The left drive wheel of a 3.5 kg floor robot hangs on an arm that also houses its gears. Datum: motor axis at the motor's mounting face; x toward the wheel axle, y up, z outward, mm. The axle lies behind the motor, and with the wheel on the floor x rises 2° toward it.

- Motor: 24.4 across, 30.8 long, inboard; two M3 threads 17 apart.
- The arm swings 27.5° about the motor's axis. Its inner bearing is a fixed saddle of 28.9 bore, z -21.2 to -23.2. A cover at z 12.8 carries the outer pivot; four 2.2 thread-forming screws hold it, at x 21.5, y ±14.3 and x 43.5, y ±16.6.
- Two gear pins, 2.5 × 16, at x 14.5 and 33.1; wheel axle at x 53.9 in a 16 × 5 ball bearing, z -3.2 to 1.8.
- Largest gear radii: 11.9, 15.4 and 16.6 on those three axes.
- The wheel's hub leaves a recess 21.6 across round the axle.
- A spring hooks on 31.2 above the pivot, 7 ahead of it (x -5.8, y 31.4), at z 8.5, and pulls rearward with 18 N for life.
- The spring's lever rises through a slot in a fixed roof, whose top is 24.9 above the pivot. The slot's ends stop the arm; on the floor, where the wheel carries 16 N, the lever rests on the front end.
- When the wheel drops, the lever presses a switch on that roof, 26.2 to 29.4 above the pivot, which reaches out to z 3.
- Hair and grit outside. 100,000 a year.

The spring pulls for years and the gear centres must hold, so I choose glass-filled nylon, injection moulded. A plain nylon would creep more.

The case tapers with the gears, from 14 mm radius at the motor to 19.8 mm at the axle, with 1.8 mm walls. The second gear clears them by about 0.3 mm. A sleeve round the motor turns in the saddle, so the motor needs no bracket and the pivot no shaft.

The bearing sits on six crush ribs, in a 20 mm boss that enters the hub's recess. The pins press into blind seats, which keep grit out.

The spring lever rises from the motor end. A slot cores it to sides of 1.8 mm. About 3.6 mm stays below the slot and 3.3 mm above it; these spots may sink a little, away from any fit. At the slot's foot the spring bends it with 18 N × 15 mm = 270 N mm. On the floor the front stop presses it with (16 × 53.9 − 18 × 31.2) / 24.9 = 12 N, which adds 12 N × 9 mm = 108 N mm. Together that is about 5 MPa, low enough for a lasting load. Its end thins to a 2.6 mm web with a 2.4 mm hole, over which the hook fits.

CAD program (FreeCAD, mm):

```python
"""Left gear case: x toward the wheel axle, y up, z outward from the motor's face.

AXLE, ARM_PIVOT, HOUSING_TOP, ARM_SPRING_Z and lever_face use the robot's axes instead: x rearward, z up from the floor.
CASE_Y and ARM_SPRING_Y are distances from the robot's middle.
"""

import math
import FreeCAD as App
import Part
from FreeCAD import Vector

SIDES = (-1, 1)  # left, right
DRAFT, SHUT_OFF = 0.6, 3  # degrees: walls, and steel that shuts on steel
LAND = 2.8
CLEAR = 3.3
BOSS = 6
SMALL_PILOT = 1.85
PIN_GRIP, MOTOR_SEAT = 0.03, 2  # of the gear pins, which their covers keep in; wall under a motor screw, which enters 3


def polar(r, angle, centre=(0, 0)):
    return centre[0] + r * math.cos(math.radians(angle)), centre[1] + r * math.sin(math.radians(angle))


def both(*points):
    """Each point above and below the x axis."""
    return [(x, s * y) for x, y in points for s in SIDES]


AXLE = (5.5, 35)
CASE_Y = 129
CASE_R = (14, 19.8)
CASE_DEPTH = 12.8
CASE_WALL = 1.8
SLEEVE_D = 28.6
PINION_TEETH = 12
WHEEL_STAGES = ((0.5, 46), (0.6, 50), (0.8, 40))  # module and teeth of each wheel: 53 to 1
FIRST_X, SECOND_X, ARM_L = (sum(m * (PINION_TEETH + z) / 2 for m, z in WHEEL_STAGES[:k]) for k in (1, 2, 3))
ARM_TILT, ARM_DROP, LEVER_W = 2, 27.5, 6
ARM_PIVOT = polar(-ARM_L, ARM_TILT, AXLE)
LEVER_ANGLE = 90 + ARM_DROP / 2
CASE_SCREWS = both((21.5, 14.3), (43.5, 16.6))
GEAR_PIN = 2.5
WHEEL_MOTOR_HOLES = both((0, 8.5))
HOUSING_TOP = 58
ARM_SPRING_Y = 137.5
ARM_SPRING_Z = 64.3


# Each solid has its nominal size at start and narrows toward end by the taper.

def narrowing(start, end, taper):
    return abs(end - start) * math.tan(math.radians(taper))


def circle(d, at, start, end, taper=DRAFT):
    base, way, height = Vector(*at, start), Vector(0, 0, end - start), abs(end - start)
    if taper:
        return Part.makeCone(d / 2, d / 2 - narrowing(start, end, taper), height, base, way)
    return Part.makeCylinder(d / 2, height, base, way)


def circles(d, places, start, end, taper=DRAFT):
    return [circle(d, at, start, end, taper) for at in places]


def outline(points, z):
    return Part.makePolygon([Vector(x, y, z) for x, y in [*points, points[0]]])


def polygon(points, start, end, taper=DRAFT):
    area = sum(a[0] * b[1] - b[0] * a[1] for a, b in zip(points, [*points[1:], points[0]]))
    corners = [Vector(x, y, 0) for x, y in (points if area > 0 else points[::-1])]
    inset = narrowing(start, end, taper)
    far = []
    for i, corner in enumerate(corners):
        a = (corner - corners[i - 1]).normalize()
        b = (corners[(i + 1) % len(corners)] - corner).normalize()
        k = inset / (1 + a.dot(b))
        far.append((corner.x - k * (a.y + b.y), corner.y + k * (a.x + b.x)))
    near = [(c.x, c.y) for c in corners]
    return Part.makeLoft([outline(near, start), outline(far, end)], True, True)


def oblong(at, w, h, start, end, taper=DRAFT):
    x0, x1, y0, y1 = at[0] - w / 2, at[0] + w / 2, at[1] - h / 2, at[1] + h / 2
    return polygon([(x0, y0), (x1, y0), (x1, y1), (x0, y1)], start, end, taper)


def hull(a, ra, b, rb, start, end, taper=DRAFT):
    """Two circles and their outer tangents."""
    way = math.degrees(math.atan2(b[1] - a[1], b[0] - a[0]))
    side = math.degrees(math.acos((ra - rb) / math.dist(a, b)))
    inset = narrowing(start, end, taper)
    low, high = min(start, end), max(start, end)
    low_inset, high_inset = (0, inset) if start < end else (inset, 0)

    def corners(less):
        return [a, polar(ra - less, way - side, a), polar(rb - less, way - side, b),
                b, polar(rb - less, way + side, b), polar(ra - less, way + side, a)]

    def sector(centre, r, angle, sweep):
        base = Vector(*centre, low)
        cone = Part.makeCone(r - low_inset, r - high_inset, high - low, base, Vector(0, 0, 1), sweep)
        cone.rotate(base, Vector(0, 0, 1), angle)
        return cone

    core = Part.makeLoft([outline(corners(low_inset), low), outline(corners(high_inset), high)], True, True)
    ends = [sector(a, ra, way + side, 360 - 2 * side), sector(b, rb, way - side, 2 * side)]
    return core.fuse(ends).removeSplitter()


def slot(a, b, w, start, end, taper=DRAFT):
    return hull(a, w / 2, b, w / 2, start, end, taper)


def swung(point, pivot, angle):
    """Where a point comes to when it turns about the pivot."""
    way = math.degrees(math.atan2(point[1] - pivot[1], point[0] - pivot[0]))
    return polar(math.dist(point, pivot), way + angle, pivot)


GEAR_AXES, PIN_FOOT, THRUST_D = [(FIRST_X, 0), (SECOND_X, 0)], -1.6, 4.6


def case_outline(more, start, end):
    return hull((0, 0), CASE_R[0] + more, (ARM_L, 0), CASE_R[1] + more, start, end)


def lever_face(angle, way, z):
    """x of the spring lever's front (-1) or rear (1) face at height z."""
    a = math.radians(angle)
    return ARM_PIVOT[0] + (z - ARM_PIVOT[1]) / math.tan(a) + way * LEVER_W / 2 / math.sin(a)


def on_arm(point):
    return swung((point[0] - ARM_PIVOT[0], point[1] - ARM_PIVOT[1]), (0, 0), -ARM_TILT)


def eye_reliefs():
    """They leave a web at the spring lever's end, thin enough for the spring's hook; the shoulder under it presses the drop switch."""
    x, shoulder, top = ARM_PIVOT[0], ARM_SPRING_Z - 1.5, ARM_SPRING_Z + 7
    plan = [on_arm(p) for p in ((x - 14, shoulder), (x + 2, shoulder), (x + 2, top), (x - 14, top))]
    web = ARM_SPRING_Y - CASE_Y
    return [polygon(plan, 0, web - 1.3, SHUT_OFF), polygon(plan, CASE_DEPTH, web + 1.3)]


BEARING_Z = -3.2

foot, top, front = ARM_PIVOT[1], ARM_SPRING_Z + 4, lever_face(LEVER_ANGLE, -1, HOUSING_TOP)
lever = [(lever_face(LEVER_ANGLE, -1, foot), foot), (front, HOUSING_TOP), (front, top),
         (lever_face(LEVER_ANGLE, 1, top), top), (lever_face(LEVER_ANGLE, 1, foot), foot)]
eye = on_arm(((front + lever_face(LEVER_ANGLE, 1, ARM_SPRING_Z)) / 2, ARM_SPRING_Z))

case = case_outline(0, 0, CASE_DEPTH).fuse(polygon([on_arm(p) for p in lever], 0, CASE_DEPTH)).removeSplitter()
posts = circles(4.4, CASE_SCREWS, CASE_DEPTH, CASE_WALL, -DRAFT)
case = case.cut(case_outline(-CASE_WALL, CASE_DEPTH, CASE_WALL).cut(posts))
case = case.cut(slot(polar(17, LEVER_ANGLE - ARM_TILT), polar(26, LEVER_ANGLE - ARM_TILT), 2.4,
                     CASE_DEPTH, CASE_WALL))  # cores the spring lever
case = case.cut(eye_reliefs())
case = case.cut(oblong((ARM_L - 21, -17.8), 0.8, 1, 0, CASE_DEPTH, -DRAFT))  # a shallow groove across the underside, only for looks
case = case.cut(circle(2.4, eye, 0, CASE_DEPTH, 0))

case = case.fuse(circle(SLEEVE_D, (0, 0), 0, CASE_WALL, 5)).removeSplitter()
case = case.fuse(circle(SLEEVE_D, (0, 0), 0, -24.5, 0.5)).removeSplitter()  # the motor's sleeve is the inner pivot
case = case.fuse(circle(20, (ARM_L, 0), 0, -4.6)).removeSplitter()
case = case.fuse(circles(5.5, GEAR_AXES, 0, PIN_FOOT - 1.2, 0)).removeSplitter()  # blind seats of the gear pins
case = case.cut(circle(25, (0, 0), -24.5, 0, 0.5))
case = case.fuse(circles(BOSS, WHEEL_MOTOR_HOLES, CASE_WALL, MOTOR_SEAT, 0)).removeSplitter()
case = case.fuse(circle(THRUST_D, GEAR_AXES[0], CASE_WALL, 2.25, 0)).removeSplitter()  # the first gear runs on this, clear of its gate
case = case.cut(circle(6.6, (0, 0), 0, CASE_WALL, 0))
case = case.cut(circles(CLEAR, WHEEL_MOTOR_HOLES, 0, MOTOR_SEAT, 0))
case = case.cut(circles(GEAR_PIN - PIN_GRIP, GEAR_AXES, PIN_FOOT, 2.25, 0))

# for a 688 bearing: a straight land at the seat's foot, then a lead-in, and six crush ribs
case = case.cut(circle(16 + 0.3, (ARM_L, 0), BEARING_Z, BEARING_Z + LAND, 0))
case = case.cut(circle(16 + 0.3, (ARM_L, 0), BEARING_Z + LAND, CASE_WALL, -2))
ribs = [polar(16 / 2 + 0.55, a, (ARM_L, 0)) for a in range(0, 360, 60)]
case = case.fuse(circles(1.2, ribs, BEARING_Z, BEARING_Z + 4, 0)).removeSplitter()

# cored holes that narrow from their mouth
case = case.cut(circle(13.5, (ARM_L, 0), -4.6, BEARING_Z))
case = case.cut(circles(SMALL_PILOT, CASE_SCREWS, CASE_DEPTH, CASE_WALL))

result = case.removeSplitter()
Part.show(result)
```
